This part joins motor, panel and pump head. Datum: shaft axis, motor face z = 0, x right, y up, z forward.

- Motor: boss 22 x 2 mm; four M3 x 12 countersunk screws on a 31 mm square, threads 5 deep.
- Panel behind: M3 screws on a 47 mm square.
- Rotor: 34 mm across, from z = 2.6.
- Tube holder and hinge collar bear at z = 8. The holder's M3 screw is at (0, -23.5) and reaches z = 2.
- Hinge pin, 3.95 mm, turns at (-24.5, -4.2). Its 7 mm clip, z = 1.2 to 1.8, enters from the left.
- Catch pin, 3 x 16 mm, at (24.8, -17.4), ends at z = 17.5 and takes 50 N upward at z = 11.7. The holder bears its tip.
- The hinged block's rear face runs at z = 8.2; its left side, when shut, is upright and 4 mm outside the hinge axis. The block must rest open at 111 degrees, swung anticlockwise from shut as seen from the front.
- A latch lever sweeps the right edge from z = 10.2 and may sag.

Stay within 65 x 65 mm. Wiped with ethanol. 10,000 a year.

Many seats in one plate, at 10,000 a year, make this an injection moulding. PPS with 40% glass is stiff and stands ethanol.

The plate is 57 mm square, which leaves about 2 mm outside the panel screws' counterbores. It is 8 mm thick but cored from behind to 2 mm walls, with bosses left round the screws and pins. A 37 mm recess clears the rotor's rim by more than 1 mm.

PPS is brittle, so no steel pin is forced in. The hinge bore is 4.0 mm, reamed, and bears over 6 mm. The catch pin drops 6.5 mm into a blind 3.05 mm hole and is glued. The holder's screw gets a hole for a heat-set brass insert, because it will be undone for access to the panel screws.

A notch 2 mm high in the left wall lets the clip in. On the front, a lug 3 mm high stops the open block, and a chamfered rib 1.5 mm high on the right edge lifts a sagging lever.

The part in CadQuery (millimetres):

```python
"""Base."""

from math import cos, radians, sin, tan
import cadquery as cq

SIDE = 57
CORNER_R = 5
WALL, DRAFT, PLAY = 2, 1, 0.2
PIN_D, RUN = 3, 0.05  # and the play of a pin in its bearing or seat: none is forced into the brittle PPS
MOTOR_PITCH, BOSS_D, BOSS_H = 31, 22, 2
M3 = 3
M3_CLEAR = 3.4
BASE_T, RECESS_R = 8, 18.5
PANEL_PITCH, PANEL_D, PANEL_BORE_D, PANEL_SEAT = 47, 4.1, 6.1, 3  # for M3 screws into the instrument's panel
RIB_W, GUIDE_W, GUIDE_H, GUIDE_L = 1.5, 1.2, 1.5, 28
BLOCK_LEAD, LEVER_LEAD = 0.5, 0.8  # lead-ins, for block and lever sag on their pins as they swing shut
BASE_EDGE = SIDE / 2 - BASE_T * tan(radians(DRAFT))
NOTCH_W, NOTCH_H = 8.4, 2
LUG_W, LUG_H, LUG_FOOT = 2.8, 3, -16  # stops the open block
SUNK_HEAD_D = 5.5
SUNK_HEAD_H = 1.65
SUNK_LAND = SUNK_HEAD_H - (SUNK_HEAD_D - M3) / 2
INSERT_D, INSERT_L = 4, 5
CATCH = (24.8, -17.4)
CATCH_Z = 1.5
HOLDER_SCREW = (0, -23.5)
LEG_R = 4
HINGE = (LEG_R - SIDE / 2, -4.2)
HINGE_D = 4
OPEN = 111


def bore(part, at, d, start, end, draft=0):
    """Takes a hole of diameter d at height start, narrowing toward end, out of the part."""
    rise = abs(end - start)
    way = cq.Vector(0, 0, 1 if end > start else -1)
    for x, y in at:
        foot = cq.Vector(x, y, start)
        if draft:
            tool = cq.Solid.makeCone(d / 2, d / 2 - rise * tan(radians(draft)), rise, foot, way)
        else:
            tool = cq.Solid.makeCylinder(d / 2, rise, foot, way)
        part = part.cut(cq.Workplane(obj=tool))
    return part


def square(pitch):
    return [(x * pitch / 2, y * pitch / 2) for x in (-1, 1) for y in (-1, 1)]


def base_hollow():
    """The coring behind the base's face, and the notch through which the E-clip goes on."""
    plan = (
        cq.Sketch()
        .rect(SIDE - 2 * WALL, SIDE - 2 * WALL)
        .circle(RECESS_R + WALL, mode="s")
        .push(square(PANEL_PITCH))
        .circle(PANEL_BORE_D / 2 + WALL, mode="s")
        .reset()
        .push(square(MOTOR_PITCH) + [CATCH])
        .circle(PIN_D / 2 + WALL, mode="s")
        .reset()
        .push([HOLDER_SCREW])
        .circle(INSERT_D, mode="s")
        .reset()
        .push([HINGE])
        .rect(SIDE / 4, HINGE_D + 2 * RIB_W, mode="s")
        .reset()
        .clean()
        .vertices()
        .fillet(0.6)
        .reset()
    )
    notch = (
        cq.Workplane(origin=(HINGE[0] - 0.4, HINGE[1], 0))
        .rect(NOTCH_W, NOTCH_W)
        .extrude(NOTCH_H)
    )
    return cq.Workplane().placeSketch(plan).extrude(BASE_T - WALL, taper=DRAFT).union(notch)


def land(x):
    """The point at x on the side of the open block."""
    lean = radians(OPEN - 90)
    return x, HINGE[1] + ((x - HINGE[0]) * sin(lean) - LEG_R) / cos(lean)


def base_lead_in():
    """A chamfer on that part of the base's edge which the block sweeps over."""
    edge = cq.Sketch().rect(2 * (BASE_EDGE + PLAY), 2 * (BASE_EDGE + PLAY)).vertices().fillet(CORNER_R).reset()
    core = (
        cq.Workplane(origin=(0, 0, BASE_T - BLOCK_LEAD - PLAY))
        .placeSketch(edge)
        .extrude(2 * BLOCK_LEAD, taper=45)
    )
    return (
        cq.Workplane(origin=(0, 0, BASE_T - BLOCK_LEAD))
        .polyline([(-SIDE, HINGE[1]), (0, HINGE[1]), (0, GUIDE_L / 2 + 1), (SIDE, GUIDE_L / 2 + 1), (SIDE, SIDE), (-SIDE, SIDE)])
        .close()
        .extrude(BLOCK_LEAD)
        .cut(core)
    )


def base_guide():
    """The rib that keeps the lever from sagging; the lever rides up its upper end and its inner edge."""
    ramp = (
        cq.Workplane("YZ")
        .polyline([(GUIDE_L / 2 - 4 * LEVER_LEAD, GUIDE_H), (GUIDE_L / 2, GUIDE_H - LEVER_LEAD), (GUIDE_L / 2, GUIDE_H)])
        .close()
        .extrude(GUIDE_W, both=True)
    )
    return (
        cq.Workplane("XZ")
        .polyline([
            (-GUIDE_W / 2, 0),
            (GUIDE_W / 2, 0),
            (GUIDE_W / 2, GUIDE_H),
            (GUIDE_W / 2 - 0.5, GUIDE_H),
            (-GUIDE_W / 2, GUIDE_H - LEVER_LEAD),
        ])
        .close()
        .extrude(GUIDE_L / 2, both=True)
        .cut(ramp)
    )


hollow, lead_in, guide = base_hollow(), base_lead_in(), base_guide()
outline = cq.Sketch().rect(SIDE, SIDE).vertices().fillet(CORNER_R).reset()
lug = (
    cq.Workplane(origin=(0, 0, BASE_T))
    .polyline([(-BASE_EDGE, LUG_FOOT), (LUG_W - BASE_EDGE, LUG_FOOT), land(LUG_W - BASE_EDGE), land(-BASE_EDGE)])
    .close()
    .extrude(LUG_H)
)
base = (
    cq.Workplane()
    .placeSketch(outline)
    .extrude(BASE_T, taper=DRAFT)
    .union(guide.translate((BASE_EDGE - GUIDE_W / 2, 0, BASE_T)))
    .union(lug)
    .cut(hollow)
    .cut(lead_in)
)
base = bore(base, [(0, 0)], 2 * RECESS_R, BASE_T, BOSS_H, DRAFT)
base = bore(base, [(0, 0)], BOSS_D + 0.1, 0, BOSS_H)  # NEMA 17 boss
base = bore(base, square(PANEL_PITCH), PANEL_BORE_D, BASE_T, PANEL_SEAT, DRAFT)
base = bore(base, square(PANEL_PITCH), PANEL_D, 0, PANEL_SEAT)
base = bore(base, square(MOTOR_PITCH), M3_CLEAR + 0.1, BASE_T, 0, DRAFT / 2)  # NEMA 17 screws
base = bore(base, square(MOTOR_PITCH), SUNK_HEAD_D + 2 * PLAY, BASE_T, BASE_T - SUNK_LAND)
base = bore(base, square(MOTOR_PITCH), SUNK_HEAD_D + 2 * PLAY, BASE_T - SUNK_LAND, BASE_T - 2, 45)
base = bore(base, [HINGE], HINGE_D, 0, BASE_T)
base = bore(base, [CATCH], PIN_D + RUN, BASE_T, CATCH_Z)
base = bore(base, [HOLDER_SCREW], INSERT_D, BASE_T, BASE_T - INSERT_L - 1, DRAFT / 2)
base = bore(base, [HOLDER_SCREW], M3_CLEAR, 0, BASE_T)

result = base
```
